Four of these stand under each desktop tape drive, 80,000 a year, to keep it from sliding, guard its sides and locate it on a second drive below. Each is glued to a plastic shell whose side leans in 2 degrees from the seam, turns through a 3 mm radius and meets a flat underside 36 mm below the seam; measured inwards from the side at the seam, two 4 mm holes, 2.5 mm deep and 16 mm apart, lie at 9 mm, and the lower drive offers a round recess 13.5 mm wide and 1.2 mm deep at 16 mm, open on its inner side. Each carries up to 30 N, and the front pair must hide a 20 mm wide latch window, 10.9 to 15.5 mm below the seam.

Grip and shock call for rubber, and EPDM can be compression-moulded in one piece with its pegs and foot. The bumper is a strap 2.5 mm thick and 34 mm wide that follows the shell's side, radius and underside. It runs up to 0.15 mm below the seam, so it covers the latch window with 7 mm to spare on each side.

Under the shell it ends in a half ellipse that reaches 21.5 mm in, enough to hold the foot at 16 mm. Two pegs 2.2 mm long locate it and stay 0.3 mm short of the shell's inside.

The foot is 2 mm high and tapers from 10 to 8.9 mm. At 30 N its tip presses with 30 / 63 = 0.48 MPa. In the 1.2 mm recess it keeps the two drives' bumpers 0.8 mm apart, and its play of about 2 mm lets a user find the recess without aiming. Inwards, where the recess is open, the feet on the drive's other side stop it after the same 2 mm.

The part in FreeCAD (millimetres):

```python
"""Lower bumper."""

import FreeCAD as App
import Part
from FreeCAD import Vector
from math import cos, radians, sin, tan

SHELL_H, WALL, DRAFT = 36, 2.5, 2
CROWN_R = 3
BUMPER_W, BUMPER_T, BUMPER_REACH = 34, 2.5, 21.5
STACK_X, STACK_D = -16, 13.5                                # recess in the drive below, which takes the foot
FOOT_H = 2
PEG_D, PEGS = 4, [(-9, -8), (-9, 8)]
SEAM = SHELL_H + BUMPER_T + FOOT_H


def fillet_nearest(shape, x, z, radius):
    point = Vector(x, 0, z)
    edge = min(shape.Edges, key=lambda e: e.CenterOfMass.distanceToPoint(point))
    return shape.makeFillet(radius, [edge])


def bumper():
    draft = radians(DRAFT)
    lean = tan(draft)
    inner = (-SHELL_H * lean, SHELL_H)
    outer = (inner[0] + BUMPER_T * cos(draft) / (1 + sin(draft)), SHELL_H + BUMPER_T)
    end = (-0.15 * lean, 0.15)

    profile = [
        (-BUMPER_REACH - 1, SHELL_H),
        inner,
        end,
        (end[0] + BUMPER_T * cos(draft), end[1] + BUMPER_T * sin(draft)),
        outer,
        (-BUMPER_REACH - 1, SHELL_H + BUMPER_T),
    ]
    wire = Part.makePolygon([Vector(x, -BUMPER_W / 2, z) for x, z in profile + profile[:1]])
    strap = Part.Face(wire).extrude(Vector(0, BUMPER_W, 0))
    strap = fillet_nearest(strap, inner[0], inner[1], CROWN_R)
    strap = fillet_nearest(strap, outer[0], outer[1], CROWN_R + BUMPER_T)

    ellipse = Part.Ellipse(Vector(0, 0, 0), BUMPER_REACH, BUMPER_W / 2 - 0.01)
    outline = Part.Face(Part.Wire([ellipse.toShape()]))
    strap = strap.common(outline.extrude(Vector(0, 0, SEAM)))

    # round the curved rim on the outside of the strap
    rim = [
        e for e in strap.Edges
        if not isinstance(e.Curve, Part.Line)
        and e.Length > 2 * BUMPER_T
        and (e.CenterOfMass.x > 0 or e.CenterOfMass.z > SHELL_H + 0.1)
    ]
    strap = strap.makeFillet(0.6, rim)

    peg_h = WALL - 0.3
    pegs = [Part.makeCylinder(PEG_D / 2, peg_h, Vector(x, y, SHELL_H - peg_h)) for x, y in PEGS]
    return strap.multiFuse(pegs)


foot_r = (STACK_D - 3.5) / 2
foot = Part.makeCone(
    foot_r,
    foot_r - FOOT_H * tan(radians(15)),
    FOOT_H,
    Vector(STACK_X, 0, FOOT_H - SEAM),
    Vector(0, 0, -1),
)

result = bumper().mirror(Vector(0, 0, 0), Vector(0, 0, 1)).fuse(foot).removeSplitter()
Part.show(result)
```
